Part wanted: the disc that turns a mower blade and keeps its hand nut from working loose. The blade runs both ways at 4,450 rpm with 0.26 N m at peak. The owner must free the nut with fingers alone.

Datum: the blade's upper face on the motor's axis, z up.
- Steel hub on the motor shaft: knurled, 18 mm across, z 0 to 14.5. It also centres the blade.
- Blade: 2 mm thick, 44 mm wide, with 4.7 mm holes 18 mm to each side along its length.
- Nut: 65 mm across, z −2 to −4.5, with twelve notches 6.6 mm wide from radius 29.2 outward.
- Fixed guard above: a ring, radius 28 to 30.6, down to z 5.5; elsewhere nothing below z 13.9 out to radius 37.

Wet clippings fly about and must not reach the shaft. 40,000 a year.

Keeping a nut from unscrewing, with finger release, calls for springs, and a moulding can include them. Glass-filled PA6 is stiff and springy enough, and it is moulded straight round the hub's knurl.

The disc is 3 mm thick and 66 mm across. Two 4.4 mm pins enter the blade's holes. At 0.26 N m each takes only 7 N.

Slots free two curved arms, 4.6 mm wide. Each carries a pawl beside the blade that reaches 1.5 mm into a notch of the nut. Over the 32 mm from root to pawl, lifting it that far strains the arm by about 0.7 %. A ramp on the pawl lets the nut ride past while it is tightened. A tab beyond the rim lifts the pawl out.

An upright collar, which reaches z 12, stands inside the guard's ring and overlaps it by 6.5 mm, so clippings have no straight way to the shaft.

CAD program (CadQuery, mm):

```python
"""Blade carrier. The brief's datum, the blade's upper face, lies at z 22 here."""

import math
import cadquery as cq

WALL = 3
DRAFT = 1
BLADE_Z = 20
BLADE_T = 2
BLADE_PIN_X = 18

CARRIER_Z = BLADE_Z + BLADE_T
CARRIER_TOP = 28.5

top = CARRIER_Z + WALL


def sector(inner, outer, start, end):
    """A part of a ring, between two angles."""
    def at(r, a):
        return r * math.cos(math.radians(a)), r * math.sin(math.radians(a))

    mid = (start + end) / 2
    return (
        cq.Workplane("XY", origin=(0, 0, CARRIER_Z))
        .moveTo(*at(inner, start))
        .lineTo(*at(outer, start))
        .threePointArc(at(outer, mid), at(outer, end))
        .lineTo(*at(inner, end))
        .threePointArc(at(inner, mid), at(inner, start))
        .close()
        .extrude(WALL)
    )


carrier = (
    cq.Workplane("XZ")
    .polyline([(9, CARRIER_Z), (33, CARRIER_Z), (32.9, top), (26.2, top), (26, 34), (24.2, 34), (24, top), (12.1, top), (12, CARRIER_TOP), (9, CARRIER_TOP)])
    .close()
    .revolve(360, (0, 0, 0), (0, 1, 0))
)

pins = (
    cq.Workplane("YX", origin=(0, 0, CARRIER_Z))
    .pushPoints([(0, s * BLADE_PIN_X) for s in (1, -1)])
    .circle(4.4 / 2)
    .extrude(BLADE_T - 0.1, taper=2)
)
carrier = carrier.union(pins)

# two spring arms lock the nut; a finger on each tab lifts its pawl out
arm_slot = sector(26.8, 28.4, 30, 101)
end_slot = sector(27, 34, 98, 101)
ramp = (
    cq.Workplane("XZ", origin=(0, 29, 0))
    .polyline([(-1.5, BLADE_Z - 1.5), (3.5, BLADE_Z - 1.5), (3.5, BLADE_Z + 0.5)])
    .close()
    .extrude(-4)
)
pawl = (
    cq.Workplane("YX", origin=(0, 31, CARRIER_Z))
    .rect(3, 6)
    .extrude(BLADE_T + 1.5, taper=DRAFT)
    .cut(ramp)  # the nut rides over this ramp as it is tightened
)
tab = (
    cq.Workplane("XY", origin=(0, 34, CARRIER_Z))
    .box(8, 8, WALL, centered=(True, True, False))
    .edges("|Z")
    .fillet(1.5)
)

for angle in (0, 180):
    for slot in (arm_slot, end_slot):
        carrier = carrier.cut(slot.rotate((0, 0, 0), (0, 0, 1), angle))
    for boss in (pawl, tab):
        carrier = carrier.union(boss.rotate((0, 0, 0), (0, 0, 1), angle))

result = carrier
```
